Process gas, up to 800 sccm of fluorine compounds and oxygen, enters an etcher's chamber at the middle of the lid, and this plate has to spread it over a 100 mm wafer below. Measured from the flat floor of the lid's recess, there is 8 mm of height for it; four M3 threads lie on a circle of 139 mm, and a plastic guide of 24.1 mm diameter comes down through the centre and ends 7.5 mm below the recess's floor, with flats that release the gas above its lowest 3.5 mm. When parked, an electrode of 180 mm presses its 30 mm hub against the plate's underside by hand; nothing may stand out below, the plasma touches that face, and 20 plates are needed a year.

The plate makes its own gas space: a rim 8 mm high closes against the lid, and a floor 4 mm thick leaves a chamber 4 mm deep. The gas can flow outward in it before it goes down.

Thirty-six holes of 1 mm lie on circles of 50, 82 and 114, with 6, 12 and 18 holes, so their spacing round the circles stays between 20 and 26 mm. Such small holes hold the gas back and share it out.

The outside is 150. The rim is 11 mm wide, enough for the M3 screws, whose heads sink into counterbores 3.5 deep.

The central hole is 24.6, so the guide passes with 0.25 mm all round. Some gas slips through there, which I accept for easy removal. The hub of 30 still finds a ledge to stop on.

6061 is turned from a cut disc and drilled. It stays bare, because fluorine plasma gives it a protective skin of aluminium fluoride.

The model, in build123d:

```python
"""Shower plate. z = 0 is its underside, toward the plasma; the rim meets the floor of the lid's recess at z = 8."""

from math import cos, radians, sin
from build123d import *

def polar(r, angle):
    return r * cos(radians(angle)), r * sin(radians(angle))


def circle_of(d, n, start=0):
    return [polar(d / 2, start + 360 * k / n) for k in range(n)]


CLEAR = {3: 3.4, 3.5: 3.9, 4: 4.5, 5: 5.5, 6: 6.6, 8: 9, 10: 11, 16: 18}
SHOWER_D = 150
SHOWER_H = 8
SHOWER_SCREWS = circle_of(139, 4, 45)
SHOWER_HOLE = 1
SHOWER_SINK = 6.5
GUIDE_D = 24
ADD, CUT = Mode.ADD, Mode.SUBTRACT
MIDDLE = [(0, 0)]


def boss(d, z0, z1, spots=MIDDLE, on=Plane.XY, mode=ADD):
    with Locations(*[on.location * Pos(x, y, (z0 + z1) / 2) for x, y in spots]):
        Cylinder(d / 2, z1 - z0, mode=mode)


def drill(d, z0, z1, spots=MIDDLE, on=Plane.XY):
    boss(d, z0, z1, spots, on, CUT)


def turned(profile, mode=ADD):
    """A profile of (diameter, z), revolved about z."""
    with BuildSketch(Plane.XZ) as section:
        Polygon(*[(d / 2, z) for d, z in profile], align=None)
    revolve(section.sketch, Axis.Z, mode=mode)


def gas_holes(circles):
    return [spot for d, n in circles for spot in circle_of(d, n, 15)]


with BuildPart() as plate:
    turned([(GUIDE_D + 0.6, 0), (SHOWER_D, 0), (SHOWER_D, SHOWER_H), (SHOWER_D - 22, SHOWER_H), (SHOWER_D - 22, 4), (GUIDE_D + 0.6, 4)])
    drill(SHOWER_HOLE, 0, 4, gas_holes(((50, 6), (82, 12), (114, 18))))
    drill(CLEAR[3], 0, SHOWER_H, SHOWER_SCREWS)
    drill(SHOWER_SINK, 0, 3.5, SHOWER_SCREWS)

result = plate.part
```
